Design the deck that closes the arm clamp of a 3-inch quadcopter from above and carries its tail. Take the craft's centre as datum, tail toward +x. M3 arm screws come up from below at (±15.7, ±21) and must find a strong thread here without a spanner on top. M2 screws for the flight boards pass at (±10, ±10); a video unit with a 20 x 20 mm M2 pattern sits centred at x 38.2. Two M3 posts at (57.4, ±12.1) bring down 5 N together from the battery. At full thrust the arms on each side bend the deck about the long axis with roughly 300 N mm. Loose leads need somewhere to be tied. Propellers of 76.2 mm turn at (±41.2, ±62.7). Keep it light, cheap and insulating, for 1,000 craft a year.

I rout it from 2 mm phenolic laminate, which insulates the boards above and needs no tool. Two millimetres of laminate is too little for a strong M3 thread, so the arm-screw holes are 4.2 mm, to take knurled press nuts with their flanges on top. The screw then pulls the flange against the plate and does not rely on the press fit.

The tail is 31.4 mm wide, which covers both the video pattern and the posts. The 5 N at the posts gives 112 N mm at x 35, where the side windows leave 20.4 mm: 112 / (20.4 x 2² / 6) = 8 MPa, which allows the windows. Between the arm screws the arms' bending gives 300 / (30 x 2² / 6) = 15 MPa. M2 holes are 2.2 mm and post holes 3.2 mm. Two pairs of slots, 4.6 x 2 mm and 3 x 1.6 mm, take cable ties.

CAD program (CadQuery, mm):

```python
"""Upper plate."""

import cadquery as cq

MAIN_T = 2
M3_CLEAR, M2_CLEAR = 3.2, 2.2
CLAMP_X = 15.7
CLAMP_Y = 21
TAIL_X, STANDOFF_Y = 57.4, 12.1
BOARD_PITCH, VIDEO_X = 20, 38.2  # standard 20 x 20 M2 pattern of flight stack and video unit
QUARTERS = [(1, 1), (-1, 1), (-1, -1), (1, -1)]
CLAMP_HOLES = [(sx * CLAMP_X, sy * CLAMP_Y) for sx, sy in QUARTERS]
STACK_HOLES = [(sx * BOARD_PITCH / 2, sy * BOARD_PITCH / 2) for sx, sy in QUARTERS]
VIDEO_HOLES = [(VIDEO_X + x, y) for x, y in STACK_HOLES]
TAIL_HOLES = [(TAIL_X, -STANDOFF_Y), (TAIL_X, STANDOFF_Y)]
BODY_HALF = 15.7
BAY_WINDOW = [(9, 0, 6), (13.8, 8, 1.2), (21.7, 1.7, 1.5)]  # behind the stack
UPPER_OUTLINE = [(-8.6, 0, 9), (-14.6, 10.6, 8), (-21, 15.2, 4), (-21.9, 23.5, 4), (-14.8, 27.8, 4), (0, 21, 24), (15, 28, 4),
                 (20.8, 24.5, 5), (28.3, BODY_HALF, 18), (60.3, BODY_HALF, 3.5), (60.6, 3.4, 1), (55.7, 3.4, 3)]
UPPER_KITE = [(37.8, 0, 1.2), (49.8, 6.4, 1.2), (52.4, 0, 3)]
UPPER_SIDE_WINDOW = [(28.9, 4.1, 1.1), (35.6, 4.1, 2), (43.8, 9.6, 0.8), (34.2, 9.6, 1.5)]
TIE_SLOTS = [((-4.5, 21), 4.6, 2, -9), ((55.6, 6.3), 3, 1.6, 90)]  # centre, length, width, angle
NUT_HOLE_D = 4.2


def other_side(corners):
    return [(x, -y, r) for x, y, r in corners]


def both_halves(half):
    return half + other_side([c for c in reversed(half) if c[1]])


def outline(corners):
    """A sketch through corners (x, y, radius)."""
    points = [c[:2] for c in corners]
    shape = cq.Sketch().polygon(points + points[:1])
    for x, y, r in corners:
        if r:
            shape = shape.reset().vertices(cq.selectors.NearestToPointSelector((x, y, 0))).fillet(r)
    return shape.reset()


plate = cq.Workplane("XY").placeSketch(outline(both_halves(UPPER_OUTLINE))).extrude(MAIN_T)

for window in (both_halves(BAY_WINDOW), both_halves(UPPER_KITE), UPPER_SIDE_WINDOW, other_side(UPPER_SIDE_WINDOW)):
    plate = plate.cut(cq.Workplane("XY").placeSketch(outline(window)).extrude(MAIN_T))

for (x, y), length, width, angle in TIE_SLOTS:
    for side in (-1, 1):
        plate = plate.cut(
            cq.Workplane("XY").center(x, side * y).slot2D(length, width, side * angle).extrude(MAIN_T)
        )

result = (
    plate.faces(">Z").workplane(origin=(0, 0, 0))
    .pushPoints(CLAMP_HOLES).hole(NUT_HOLE_D)
    .pushPoints(TAIL_HOLES).hole(M3_CLEAR)
    .pushPoints(STACK_HOLES + VIDEO_HOLES).hole(M2_CLEAR)
)
```
